Each piston rod in a wearable hydraulic hand ends in this fitting, which joins it to a pin. The pin's axis is the datum: it is 4.7 mm across, turns freely, and spans a gap of 8.2 mm between its supports. On seven of the eight rods the pin has a collar, 5.9 mm across, that reaches 0.9 mm into the gap at one end. The rod is 4.8 mm thick and stops at a shoulder 8 mm from the axis, from which a peg of 3.54 mm runs on for 3.6 mm. On half of the cylinders a return spring, 6.6 mm outside and 5.2 mm inside, also bears on the fitting at that shoulder, with up to 16 N. The rod pushes with up to 68 N. On the cylinders with a spring, a wearer who opens the hand hard can also pull the rod out against its piston's stop. Final joining happens at the factory, after the spring is on. With eight to a kit, 480,000 are needed a year.

The fitting must go on last, because the spring and cap have to pass over the bare rod. It is therefore a separate piece, cemented to the peg.

The eye is 7.4 mm across and 7.8 mm thick, which leaves 0.2 mm on each side in the gap, with a 4.9 mm hole for the pin. A recess at each mouth, 6.2 mm across and 0.8 mm deep, makes room for the collar, whichever way round the eye goes on. A round neck of 6.8 mm leads to the rod. Its socket is 3.6 mm wide and 3.9 mm deep, so the peg never bottoms and the rod's shoulder takes the push directly. The cement holds only against a pull. The spring's is at most 16 N, which over π × 3.6 × 3.6 = 41 mm² is 0.4 MPa. A wearer's pull against the stop comes on top: were it as hard as the push, 68 + 16 = 84 N would make about 2 MPa, where a sound cemented joint in ABS holds about 5 MPa.

A rim of 7.4 mm at the neck's end seats the spring with 0.4 mm to spare all round. Using one eye for all eight rods saves a mould. ABS suits both the load and the cement. It is injection moulded, with one slide for the socket.

The model, in FreeCAD:

```python
"""Rod eye."""

import math
import FreeCAD as App
import Part
from FreeCAD import Vector

BEAM_W = 7.4
BEAM_T = 7.8
HOLE_D, HOLE_SEAT, RECESS_D, RECESS_H = 4.9, 2.4, 6.2, 0.8
DRAFT, HOLE_DRAFT = 0.6, 1.5
SLOPE, HOLE_SLOPE = (math.tan(math.radians(angle)) for angle in (DRAFT, HOLE_DRAFT))
SOCKET_D = 6.8
SOCKET_L = 8
SOCKET_RIM = 1
PEG_D = 3.6
PEG_L = 3.6

X = Vector(1, 0, 0)


def pin_hole(beyond=1):
    """The room of a round hole along Z: a straight seat in the middle, draft beyond it, and a recess at each mouth for a pin's collar or lip."""
    land = BEAM_T / 2 - RECESS_H
    drawn = land - HOLE_SEAT / 2
    seat = Part.makeCylinder(HOLE_D / 2, HOLE_SEAT, Vector(0, 0, -HOLE_SEAT / 2))
    parts = []
    for side in (1, -1):
        out = Vector(0, 0, side)
        parts.append(Part.makeCone(HOLE_D / 2, HOLE_D / 2 + drawn * HOLE_SLOPE, drawn,
                                   out * (HOLE_SEAT / 2), out))
        parts.append(Part.makeCone(RECESS_D / 2 - RECESS_H * HOLE_SLOPE, RECESS_D / 2 + beyond * HOLE_SLOPE,
                                   RECESS_H + beyond, out * land, out))
    return seat.multiFuse(parts).removeSplitter()


def eye_blank():
    """A round outline raised to both sides of the parting, with draft."""
    height = BEAM_T / 2
    upper, lower = (
        Part.makeCone(BEAM_W / 2, BEAM_W / 2 - height * SLOPE, height, Vector(0, 0, 0), Vector(0, 0, side))
        for side in (1, -1)
    )
    return upper.fuse(lower)


def peg_room():
    return Part.makeCylinder(PEG_D / 2, PEG_L + 0.3, Vector(-SOCKET_L, 0, 0), X)


rim = Part.makeCylinder(BEAM_W / 2, SOCKET_RIM, Vector(-SOCKET_L, 0, 0), X)
socket = Part.makeCylinder(SOCKET_D / 2, SOCKET_L - SOCKET_RIM - 0.1, Vector(SOCKET_RIM - SOCKET_L, 0, 0), X)

piece = eye_blank().multiFuse([rim, socket]).removeSplitter()
piece = piece.cut(pin_hole())
piece = piece.cut(peg_room())

result = piece.removeSplitter()
Part.show(result)
```
